Where a robot's torso dips into its pelvis, this rim closes the front of the waist. Datum is the point about which the torso turns 45 degrees each way, leans back 10 degrees and bows forward 25; x is forward, z up. The chest shell ends above it at z = 2 mm, 3 mm thick, in a nearly elliptical outline that reaches x = 80 and y = ±83. A similar rear piece meets it at x = -8. The pelvis, which stands still, has a round opening of 178 mm whose lip tops out at z = -10. The rim must never touch that lip, nor rise out of the opening in front. It bears only its own weight. Twenty a year are needed, painted like the shells around it.

A surface that turns about a point without changing its gap is a ball about that point. So the rim narrows downward from the chest's outline on a sphere of about 81 mm radius, and stays 8 to 10 mm from the pelvis's opening when upright.

Its depth follows from leaning back. The lower front edge, at x = 76 and z = -28, then rises to -28 × cos 10° + 76 × sin 10° = -14 mm. That is still 4 mm below the lip's top, so 30 mm of height is enough.

I print it in nylon with the chest's 3 mm wall, so that the two meet edge to edge, are bonded and can be painted as one surface. There are no screws or lugs to foul the pelvis. The end at x = -8 is cut square for the rear piece.

CAD program (FreeCAD, mm):

```python
"""Waist rim front."""

import FreeCAD as App
import Part
from FreeCAD import Vector
import math


def section(z, x0, x1, y0, y1, n):
    """The outline across Z at z: x0 to x1 long, y0 to y1 wide. n: 2 an ellipse, 3 full, 6 nearly square."""
    x, half, mid, edges = (x0 + x1) / 2, (x1 - x0) / 2, (y0 + y1) / 2, []
    for high in (y1 - mid, y0 - mid):
        turns = [k * math.pi / 400 for k in range(401)]
        rise = [abs(math.sin(t)) ** (2 / n) if 0 < k < 400 else 0 for k, t in enumerate(turns)]
        fine = [Vector(x + half * math.copysign(abs(math.cos(t)) ** (2 / n), math.cos(t)), mid + high * r, z) for t, r in zip(turns, rise)]
        run = [0.0]
        for a, b in zip(fine, fine[1:]):
            run.append(run[-1] + (b - a).Length)
        points, i = [fine[0]], 0
        for k in range(1, 12):
            s = run[-1] * k / 12
            while run[i + 1] <= s:
                i += 1
            points.append(fine[i] + (fine[i + 1] - fine[i]) * ((s - run[i]) / (run[i + 1] - run[i])))
        points.append(fine[-1])
        way = Vector(0, math.copysign(run[-1] / 12, high), 0)
        curve = Part.BSplineCurve()
        curve.interpolate(Points=points, Parameters=[float(k) for k in range(13)], InitialTangent=way, FinalTangent=way * -1)
        edges.append(curve.toShape())
    return Part.Wire(edges)


def even(rows):
    """Rows at even steps, on curves that pass through the given ones and never overshoot them."""
    steps = [math.hypot(b[0] - a[0], max(abs(v - u) for u, v in zip(a[1:5], b[1:5]))) for a, b in zip(rows, rows[1:])]
    rates = [[(v - u) / h for u, v in zip(a, b)] for a, b, h in zip(rows, rows[1:], steps)]
    slopes = [rates[0], *([2 * p * q / (p + q) if p * q > 0 else 0 for p, q in zip(a, b)] for a, b in zip(rates, rates[1:])), rates[-1]]
    out, count = [], min(max(round(sum(steps) / 15), 14), 36)
    for i in range(count):
        s, k = i * sum(steps) / (count - 1), 0
        while k < len(steps) - 1 and s > steps[k]:
            s, k = s - steps[k], k + 1
        t, h = s / steps[k], steps[k]
        out.append([(1 + 2 * t) * (1 - t) ** 2 * a + t * (1 - t) ** 2 * h * p + t * t * (3 - 2 * t) * b + t * t * (t - 1) * h * q for a, b, p, q in zip(rows[k], rows[k + 1], slopes[k], slopes[k + 1])])
    return out


def laid(rows, wall):
    if wall:
        slope = lambda k, i: (rows[min(k + 1, len(rows) - 1)][i] - rows[max(k - 1, 0)][i]) / (rows[min(k + 1, len(rows) - 1)][0] - rows[max(k - 1, 0)][0])
        rows = [(r[0], *(r[i] + wall * math.hypot(1, slope(k, i)) * (1 if i % 2 else -1) for i in range(1, 5)), r[5]) for k, r in enumerate(rows)]
        # the hollow runs out past both ends
        rows[0] = (rows[0][0] - 1, *rows[0][1:])
        rows[-1] = (rows[-1][0] + 1, *rows[-1][1:])
    return even(rows)


def upright(rows, wall=0.0):
    """A smooth solid along Z through rows (z, x0, x1, half width, n)."""
    wires = [section(*row) for row in laid([(z, x0, x1, -w, w, n) for z, x0, x1, w, n in rows], wall)]
    return Part.makeLoft(wires, True, False, False, 8)


SHELL_WALL = 3
SHELL_SPLIT = -8
WAIST_RING = ((540, -63.5, 63.5, 63.5, 2), (550, -70.5, 70.5, 70.5, 2), (562, -76, 76, 76.5, 2), (581, -80.5, 80, 82, 2.05), (592, -81, 80, 83, 2.1))  # a ball about the waist's centre
RIM_FOOT = 562


def make_waist_ring():
    """The rounded lower rim of the torso, bonded under the chest. Here z counts from the floor: the datum, the waist's centre, lies at z = 590."""
    rim = upright(WAIST_RING).cut(upright(WAIST_RING, SHELL_WALL))
    front = Part.makeBox(100 - SHELL_SPLIT, 200, 600 - RIM_FOOT, Vector(SHELL_SPLIT, -100, RIM_FOOT))
    return rim.common(front)


result = make_waist_ring()
Part.show(result)
```
